Each main joint of a welding robot's arm needs a case that holds its drive and connects to the next link at the side. z is the joint axis, output toward -z; the side port faces +x.
- Reducer, entering from the output end: body 89.97 mm across; flange 106 across and 9 thick, bearing on z = -52; twelve M4 screws on a 98 mm circle, every 30 degrees from 15, counted from +x toward +y; the first is 5 degrees off pitch, at 20.
- Output end at z = -73: a rubber lip runs on this face at about 111 mm diameter.
- Port at x = 76.5: takes a spigot 95.97 across and 12 long with twelve radial M4 threads, 5.75 from its shoulder, every 30 degrees from 15, counted from -z toward +y; the first is 5 degrees off pitch, at 20. Rubber rings, 11.5 wide in all, sit on a 106 mm diameter.
- Motor, brake and electronics reach z = 73 and up to 101 mm across. They are serviced from the back, under a cover fixed to them; a foam gasket, squeezed to 1.35 mm, seals it on the case's rim.
- Torque 217 N m at peak from the motor, and up to 310 N m when the brake holds the arm; spatter outside.
- 900 a year.

Barrel and side port meet at right angles, and the barrel is wider inside than at its mouth. A steel core could not be drawn out, so the case is sand cast in A356 with a sand core, and its seats are milled. Walls are at least 4 mm as cast; milling the mouth for the reducer's flange leaves 2.5 mm at the output end.

The reducer bears on an internal shoulder 10 mm thick, with a 90 mm bore and twelve M4 threads. At the brake's 310 N m each screw sees 310 / 0.049 / 12 = 527 N. Friction under the flange can carry that: an M4 screw of class 8.8, tightened to 4 kN, holds 0.15 x 4000 = 600 N.

The back is cut on a slant of 26 degrees. A square cut would have to pass above the port, 55 mm from its axis, and leave the brake below its rim. The slant clears the port and opens the far side low down.

The port ends in a neck of 106 mm with a 96 mm bore. Its screw heads are countersunk, so the rubber rings lie flat over them.

The part in FreeCAD (millimetres):

```python
"""Large housing. The pattern maker's fillets in the casting's inside corners are left off."""

import math
import FreeCAD as App
import Part
from FreeCAD import Vector

SHOULDER_OFFSET = 150
SEAM_GAP, CAST_STOCK = 0.5, 1.6
belly, seam, end, crown, top, wall, slant_z, slant = 60, 56, 73, 55, 82, 4, 37, 26
port, port_face, blend, neck, neck_l, spigot = 55, SHOULDER_OFFSET - 73 - SEAM_GAP, 9, 53, 11.5, 48
seam_m, seam_n = 4, 12
gear_flange, gear_circle, gear_m, gear_n, gear_body, gear_front, shoulder = 53, 49, 4, 12, 45, 21, 10
BELLY_Z = 0
LEAD_IN = 0.5
OFF_PITCH = 5  # one screw of each circle stands so many degrees off its pitch, so that the pieces go together in one way only
seat = gear_front - end
spigot_l = neck_l + 0.5
CLEAR = {2.5: 2.9, 3: 3.4, 4: 4.5, 5: 5.5, 6: 6.6, 8: 9, 10: 11}
SUNK_HEAD = 2.24
SUNK_BELOW = 0.2
Y, Z = Vector(0, 1, 0), Vector(0, 0, 1)


def polar(radius, angle):
    return radius * math.cos(math.radians(angle)), radius * math.sin(math.radians(angle))


def turned(*points):
    """A solid turned about Z from (radius, z) points; a pair of points stands for an arc through the first to the second.
    The section is drawn on the -x side, which keeps the seam away from the port."""
    def at(point):
        return Vector(-point[0], 0, point[1])

    edges = []
    here = points[0]
    for step in (*points[1:], points[0]):
        if isinstance(step[0], tuple):
            edges.append(Part.Arc(at(here), at(step[0]), at(step[1])).toShape())
            here = step[1]
        else:
            edges.append(Part.LineSegment(at(here), at(step)).toShape())
            here = step
    return Part.Face(Part.Wire(edges)).revolve(Vector(0, 0, 0), Z, 360)


def keyed_angles(count, start):
    return [start + 360 * k / count + OFF_PITCH * (k == 0) for k in range(count)]


def barrel(less=0.0, past=0.0):
    """The joint's barrel, a wall further in, and running past its output end."""
    side = ((belly - less, BELLY_Z), (crown - less, top - less))
    run_out = [(seam - less, -end - past)] if past else []
    return turned((0, -end - past), *run_out, (seam - less, -end), side, (0, top - less))


# The port's frame: z points out of the port, along +x
port_place = App.Placement(Vector(port_face, 0, 0), App.Rotation(Y, 90))


def at_port(shape):
    return shape.transformed(port_place.toMatrix())


# Barrel and port, blended, before the cap is parted off
skin = barrel().fuse(at_port(Part.makeCylinder(port, port_face, Vector(0, 0, -port_face))))
skin = skin.makeFillet(blend, [e for e in skin.Edges if isinstance(e.Curve, Part.BSplineCurve)])

# Where housing and cap meet
cap_side = Part.makeBox(300, 300, 150, Vector(-150, -150, 0))
cap_side.Placement = App.Placement(Vector(0, 0, slant_z), App.Rotation(Y, -slant))
case = skin.cut(cap_side)

# What the core leaves hollow, without the reducer's shoulder
past = 1
wide, narrow, step = port - wall - 0.5, spigot - 2, -neck_l - 1
case = case.cut(barrel(wall, past))
case = case.cut(at_port(turned((0, past), (narrow, past), (narrow, step), (wide, step - 3), (wide, -port_face), (0, -port_face))))

# As cast: the ring that the reducer is screwed to, and the wall in front of it
mouth = gear_flange + 0.5
inner, cast_mouth, outer, cast_seat = gear_body - CAST_STOCK, mouth - CAST_STOCK, seam - 0.5, seat - CAST_STOCK
ring = turned((inner, cast_seat), (cast_mouth - 2, cast_seat), (cast_mouth, cast_seat - 2), (cast_mouth, -end),
              (outer, -end), (outer, seat + shoulder + 1.5), (inner, seat + shoulder))
case = case.fuse(ring).removeSplitter()

# The reducer's seat and its screw holes
case = case.cut(turned((0, -end), (mouth, -end), (mouth, seat), (gear_body + LEAD_IN, seat), (gear_body, seat + LEAD_IN),
                       (gear_body, seat + shoulder + 2), (0, seat + shoulder + 2)))
case = case.cut([Part.makeCylinder(gear_m / 2, shoulder + 2, Vector(*polar(gear_circle, a), seat))
                 for a in keyed_angles(gear_n, 180 / gear_n)])

# The female side of a seam: a seat for the rings outside, a bore for the spigot, and the radial screw holes
deep = spigot_l + 1.5
case = case.cut(at_port(turned((neck, 0), (neck, -neck_l), (neck + 9, -neck_l), (neck + 9, 0))))
case = case.cut(at_port(turned((0, 0), (spigot + LEAD_IN, 0), (spigot, -LEAD_IN), (spigot, -deep), (0, -deep))))

# Clearance holes for ISO 10642 screws, whose heads lie just under the face
r, head = CLEAR[seam_m] / 2, SUNK_HEAD * seam_m / 2 + SUNK_BELOW
depth = neck - spigot + 1
screw = turned((0, -depth), (r, -depth), (r, r - head), (head + 0.5, 0.5), (0, 0.5))
screws = []
for a in keyed_angles(seam_n, 180 / seam_n):
    place = App.Placement(Vector(*polar(neck, a), -neck_l / 2), App.Rotation(Z, a) * App.Rotation(Y, 90))
    screws.append(screw.transformed((port_place * place).toMatrix()))
case = case.cut(screws)

result = case.removeSplitter()
Part.show(result)
```
